- Locks the height setting of a machine ram. Two studs come forward from a sliding block inside the ram, through an upright slot, and this part spans the slot under their nuts.
- Studs: M16, one above the other, 80 mm apart, with washers 30 mm across.
- Slot: 30 mm wide, in a flat iron pad 68 mm wide.
- The part moves with the studs over 80 mm of height when the nuts are loosened. With the studs at the top, the pad ends 40 mm above the upper one; at the bottom, 58 mm below the lower one.
- The joint must hold 6 kN along the slot by friction. With a coefficient of 0.15, each stud has to pull with 20 kN.
- The ram reverses 240 times a minute. Oil and coolant splash reach it.
- One per machine, 100 a year.

Under the nuts the slot is as wide as the washers, so without a plate they would have almost nothing to bear on. The plate bridges the slot and spreads the 40 kN of both studs over the pad.

It is 58 mm wide, which gives a 14 mm strip of contact on each side of the slot and stays inside the 68 mm pad. At 144 mm long it reaches 30 mm past the upper stud and 34 mm past the lower one, so it stays on the pad over the whole 80 mm of setting. Two 17.5 mm holes take the studs, and the ends are round.

The load bends this 22 mm plate across the slot. Half the load, 20 kN, acts 22 mm from the middle: 440 N·m. The section through both holes has (144 − 35) × 22² / 6 = 8,800 mm³, so the stress is 50 N/mm². It is milled from C45 flat bar and painted, except on its back and under the washers, which stay bare: the studs stretch only a few hundredths of a millimetre, so paint that creeps there would cost them much of their pull.

The model, in FreeCAD:

```python
"""Clamp plate."""

import FreeCAD as App
import Part
from FreeCAD import Vector

Y = Vector(0, 1, 0)
RAM_PAD_Y = 626
CLAMP_W = 58
CLAMP_T = 22
CLAMP_Z = (1516, 1660)
CLAMP_STUDS_Z = (1550, 1630)
CLAMP_STUD_D = 16

CLEARANCE = {4: 4.5, 5: 5.5, 6: 6.6, 8: 9, 10: 11, 12: 13.5, 16: 17.5, 20: 22}

r = CLAMP_W / 2
y = RAM_PAD_Y - CLAMP_T
bottom, top = CLAMP_Z

# Slot outline, with the centres of its round ends r inside the overall length
top_left = Vector(-r, y, top - r)
top_right = Vector(r, y, top - r)
bottom_right = Vector(r, y, bottom + r)
bottom_left = Vector(-r, y, bottom + r)
outline = Part.Wire([
    Part.Arc(top_left, Vector(0, y, top), top_right).toShape(),
    Part.LineSegment(top_right, bottom_right).toShape(),
    Part.Arc(bottom_right, Vector(0, y, bottom), bottom_left).toShape(),
    Part.LineSegment(bottom_left, top_left).toShape(),
])
plate = Part.Face(outline).extrude(Y * CLAMP_T)

# Stud holes
for z in CLAMP_STUDS_Z:
    plate = plate.cut(Part.makeCylinder(CLEARANCE[CLAMP_STUD_D] / 2, CLAMP_T + 2, Vector(0, y - 1, z), Y))

result = plate
Part.show(result)
```
